Swimmers must not be able to reach a boat's waterjet impeller through its intake, a 146 × 78 mm opening with 12 mm corners, long side fore and aft, in the flat keel pad; about 20 litres of sea water a second pass through it. Whatever covers it may leave no gap wider than 12 mm and must stand a push of 30 N from a hand or stick, and it can use four M4 threads behind the pad, on a 168 × 80 mm rectangle centred on the opening. The boat slides over sand, so nothing should catch there, and 12 covers are needed a year.

The cover lies in sea water and sand, so it is 316 sheet, passivated. Laser cutting makes all the slots in one flat blank.

Six slots of 10.4 mm at a 13.4 mm pitch fill the opening's width and stay under the 12 mm limit. They run fore and aft, with the flow. Together they leave about 8,970 mm², so 20 litres a second pass at 2.2 m/s.

The sheet is 3 mm thick, which makes each bar between slots 3 × 3 mm. With 30 N at the middle of a 146 mm bar held at both ends, the stress is 30 × 146 / 8 / 4.5 = 122 MPa, below the yield of 316.

The plate measures 186 × 104 mm with rounded corners, and so reaches past the four threads. Countersunk holes keep the screw heads flush, and the blank is tumbled to take off sharp edges. The plate lies on the outside of the pad, where a square edge would be a 3 mm step that catches in sand. So the outer edge has a bevel of 2.5 mm at 45° all round its underside, milled before the tumbling. It leaves 0.5 mm of upright edge, and 2 mm of flat beside the countersinks.

The model, in FreeCAD:

```python
"""Grate."""

import FreeCAD as App
import Part
from FreeCAD import Vector

INTAKE = (146, 78)
GRATE, GRATE_SCREWS = (186, 104, 3), (168, 80)
GRATE_BEVEL = 2.5  # round the underside, so that the edge slides over sand

CLEARANCE = {3: 3.4, 4: 4.5, 5: 5.5, 6: 6.6, 8: 9}


def corners_of(length, width, x=0, y=0):
    return [(x + i * length / 2, y + j * width / 2) for i in (-1, 1) for j in (-1, 1)]


def sunk(z, at, m, depth):
    """Clearance holes for ISO 10642 screws."""
    d = CLEARANCE[m]
    sink = round(2.24 * m, 1)  # diameter of a 90 degree countersink
    points = [
        (0, z - 1),
        (sink / 2, z - 1),
        (sink / 2, z),
        (d / 2, z + (sink - d) / 2),
        (d / 2, z + depth + 0.5),
        (0, z + depth + 0.5),
    ]
    section = Part.Face(Part.makePolygon([Vector(r, 0, h) for r, h in points + points[:1]]))
    cutter = section.revolve(Vector(0, 0, 0), Vector(0, 0, 1), 360)
    return [cutter.translated(Vector(x, y, 0)) for x, y in at]


def slot(length, width, y, z, height):
    """A slot along x, length overall."""
    x, r = (length - width) / 2, width / 2
    a, b = Vector(-x, y - r, z), Vector(x, y - r, z)
    c, d = Vector(x, y + r, z), Vector(-x, y + r, z)
    wire = Part.Wire([
        Part.LineSegment(a, b).toShape(),
        Part.Arc(b, Vector(x + r, y, z), c).toShape(),
        Part.LineSegment(c, d).toShape(),
        Part.Arc(d, Vector(-x - r, y, z), a).toShape(),
    ])
    return Part.Face(wire).extrude(Vector(0, 0, height))


GRATE_HOLES = sunk(-GRATE[2], corners_of(*GRATE_SCREWS), 4, GRATE[2])

part = Part.makeBox(*GRATE, Vector(-GRATE[0] / 2, -GRATE[1] / 2, -GRATE[2]))
upright = [e for e in part.Edges if abs(e.CenterOfMass.z + GRATE[2] / 2) < 0.01]
part = part.makeFillet(10, upright)
underside = [e for e in part.Edges if abs(e.CenterOfMass.z + GRATE[2]) < 0.01]
part = part.makeChamfer(GRATE_BEVEL, underside)

slots = [slot(INTAKE[0], 10.4, (i - 2.5) * 13.4, -GRATE[2] - 1, GRATE[2] + 2) for i in range(6)]
part = part.cut(slots + GRATE_HOLES)

result = part.removeSplitter()
Part.show(result)
```
